- Carries timber above a machine table and holds it by vacuum, at least 1.5 kN at 0.8 bar.
- A second, separate circuit holds the pod on the table, also while the timber is changed.
- The timber's underside lies 70 mm above the table. The board is 240 mm wide, and cutters work close to its edges.
- Top and bottom each get a bonded friction ring, 2 mm thick and 16 mm wide, and round it a foam seal, 8 mm wide and 6 mm thick, to be squeezed by about a quarter.
- Two hose fittings, G1/8 with a 14 mm hexagon, on one side.
- Side load from cutting: 375 N. Moved by hand.
- 80 a year.

Inside its seal the pod needs 1,500 / 0.08 = 18,750 mm2. At 180 mm diameter, less 8 mm of seal all round, it has 21,100 mm2 and holds 1.7 kN. Under a 240 mm board that leaves 30 mm free on each side.

It is turned from aluminium bar and weighs about 4.5 kg, so one man can move it. The body is 66 mm high; the two friction rings make up the 70. The rim is stepped back so that the seal stands 1.6 mm proud and is squeezed by 27%.

The circuits never meet. One port lies 50 mm above the table and leads to the top, the other 20 mm above it and leads to the underside. Each 9 mm way opens 60 mm from the centre, inside the friction ring. The ports are spot-faced to 18 mm so that the fittings seal on the round side.

CAD program (build123d, mm):

```python
"""Large pod."""

from build123d import *

G_EIGHTH = 9.73  # ISO 228 G1/8
POD_D = 180
POD_H = 70
SEAL_W = 8
SEAL_SUNK = 4.4
POD_WAY = 9
POD_WAY_IN = 30
FACING_T = 2
POD_PORT_Z = (50, 20)
REAR = (0, -1, 0)
HANGING = (Align.CENTER, Align.CENTER, Align.MAX)
FLIP = Rot(180, 0, 0)
CUT = Mode.SUBTRACT


def facing(x, y, z, way):
    """A place whose z axis points the given way."""
    return Plane(origin=(x, y, z), z_dir=way).location


def above(points, z=0, frame=Location()):
    """Places on a face that looks up."""
    return [frame * Pos(x, y, z) for x, y in points]


def below(points, z=0, frame=Location()):
    """Places on a face that looks down."""
    return [frame * Pos(x, y, z) * FLIP for x, y in points]


def within(frames, places):
    """The places repeated in each of the frames."""
    return [frame * place for frame in frames for place in places]


def pod_ports(d):
    """For the top and for the underside."""
    return [facing(0, 2 - d / 2, z, REAR) for z in POD_PORT_Z]


def turned(profile, mode=Mode.ADD):
    """A profile of (radius, z) revolved about z."""
    with BuildSketch(Plane.XZ) as section:
        Polygon(*profile, align=None)
    revolve(section.sketch, Axis.Z, mode=mode)


def drilled(places, d, depth):
    with Locations(*places):
        Cylinder(d / 2, depth, align=HANGING, mode=CUT)


d = POD_D

r, ledge, low, high = d / 2, d / 2 - SEAL_W, FACING_T, POD_H - FACING_T
with BuildPart() as pod:
    turned([(0, low), (ledge, low), (ledge, SEAL_SUNK), (r, SEAL_SUNK), (r, POD_H - SEAL_SUNK),
            (ledge, POD_H - SEAL_SUNK), (ledge, high), (0, high)])
    drilled(above([(0, POD_WAY_IN - r)], high) + below([(0, POD_WAY_IN - r)], low), POD_WAY, POD_PORT_Z[1] - low + POD_WAY / 2 + 1)
    drilled(within(pod_ports(d), [Pos(0, 0, 2)]), 18, 2)
    drilled(pod_ports(d), G_EIGHTH, 10)
    drilled(pod_ports(d), 8.8, POD_WAY_IN - 2)

result = pod.part
```
